A spraying quadcopter has a camera in its nose and a status lamp in its tail, each 36 mm square and 8 mm thick with a lens that stands out 4 mm more, and each needs a weatherproof recess in the end of a plastic cover. Measured from the lens axis, the cover's notch reaches from 26 mm below to 42 mm above and is 87 mm wide at the bottom and 83 mm at the top, with R10 upper corners; foam tape 3 mm thick seals the joint at the sides and top. The notch is open below, where cover and recess both press on a 3 mm foam gasket; it lies on a deck 28 mm below the axis. The cover comes down over the recess from above. An upright plate 16 mm behind the cover's end supports the recess, with an 8 mm hole for the lead and 3.4 mm holes 12 mm to each side, in line with the device's M3 threads. Two per machine make 1,000 a year, all exposed to sun, rain and spray.

Camera and lamp share the same body and screw spacing, so one pocket and one mould serve both ends. ASA is injection-moulded for it, since it keeps its surface in the sun.

The pocket is 16 mm deep with a 2.5 mm floor. The device's lens then ends 14.5 mm from the plate, 1.5 mm inside the rim, where a knock meets the rim first.

Its outline runs 2 mm inside the notch: 83 mm wide at the bottom, 79 at the top and 66 high. The 3 mm tape is squeezed to 2 mm there. The lower edge is level with the notch's, 2 mm above the deck, and so squeezes the gasket to 2 mm too. Notch and pocket both narrow by 4 mm toward the top, so the cover meets the side tape only in the last 35 mm of its way down. The outside narrows by 2 degrees toward the floor, so the pocket slips out of the mould.

The floor repeats the plate's three holes. Two M3 screws from behind pass plate and floor and end in the device, which clamps all three together. The device's own gasket seals on the flat floor, and the pocket needs no threads or inserts.

CAD program (FreeCAD, mm):

```python
"""Inset. The black pocket for lamp or camera; Z points out of the cover."""

import math

import FreeCAD as App
import Part
from FreeCAD import Vector

ARM_Z = 490
CLEAR = {3: 3.4, 4: 4.5, 5: 5.5, 6: 6.6}
BEAM_H = 50
FLOOR_Z = ARM_Z - BEAM_H / 2
COVER_WALL = 2.5
GASKET_GAP = 2
RIM_Z = FLOOR_Z + GASKET_GAP
INSET_W, INSET_H, INSET_D = 85, 68, 16
INSET_GAP = 2
LAMP_Z = 493
LAMP_SCREWS_X = 12
Z = Vector(0, 0, 1)


def tan(angle):
    return math.tan(math.radians(angle))


def mirrored(half):
    """A whole outline from its half on the +u side."""
    return [*half, *[(-p[0], *p[1:]) for p in reversed(half)]]


def corners(points):
    """Each corner with its radius and the directions into and out of it."""
    spots = [Vector(x, y, 0) for x, y, r in points]
    for k, here in enumerate(spots):
        a = (here - spots[k - 1]).normalize()
        b = (spots[(k + 1) % len(spots)] - here).normalize()
        yield here, points[k][2], a, b


def outline(points, z):
    """A wire at height z through corners (u, v, radius)."""
    arcs = []
    for here, r, a, b in corners(points):
        here = here + Z * z
        turn = a.getAngle(b)
        reach = r * math.tan(turn / 2)
        inward = (b - a).normalize()
        middle = here + inward * (r / math.cos(turn / 2) - r)
        arcs.append((here - a * reach, middle, here + b * reach))
    edges = []
    for k, arc in enumerate(arcs):
        edges.append(Part.Arc(*arc).toShape())
        edges.append(Part.LineSegment(arc[2], arcs[(k + 1) % len(arcs)][0]).toShape())
    return Part.Wire(edges)


def inset(points, by):
    """The corners of the outline that runs parallel inside this convex, counterclockwise one."""
    moved = []
    for here, r, a, b in corners(points):
        there = here + Z.cross(a + b) * (by / (1 + a.dot(b)))
        moved.append((there.x, there.y, max(r - by, 0.5)))
    return moved


def drafted(points, z0, z1, draft):
    """A prism that narrows from z0 to z1."""
    narrow = inset(points, abs(z1 - z0) * tan(draft))
    return Part.makeLoft([outline(points, z0), outline(narrow, z1)], True, True)


half = INSET_W / 2 - INSET_GAP
INSET_RIM = mirrored([
    (half + 1, RIM_Z - LAMP_Z, 1),
    (half - 1, RIM_Z + INSET_H - INSET_GAP - LAMP_Z, 10 - INSET_GAP),
])
LAMP_HOLES = [(0, 8), (LAMP_SCREWS_X, CLEAR[3]), (-LAMP_SCREWS_X, CLEAR[3])]

pocket = drafted(INSET_RIM, INSET_D, 0, 2)
pocket = pocket.cut(drafted(inset(INSET_RIM, COVER_WALL), INSET_D, COVER_WALL, 2))
for x, d in LAMP_HOLES:
    pocket = pocket.cut(Part.makeCylinder(d / 2, COVER_WALL + 2, Vector(x, 0, -1)))

result = pocket
Part.show(result)
```
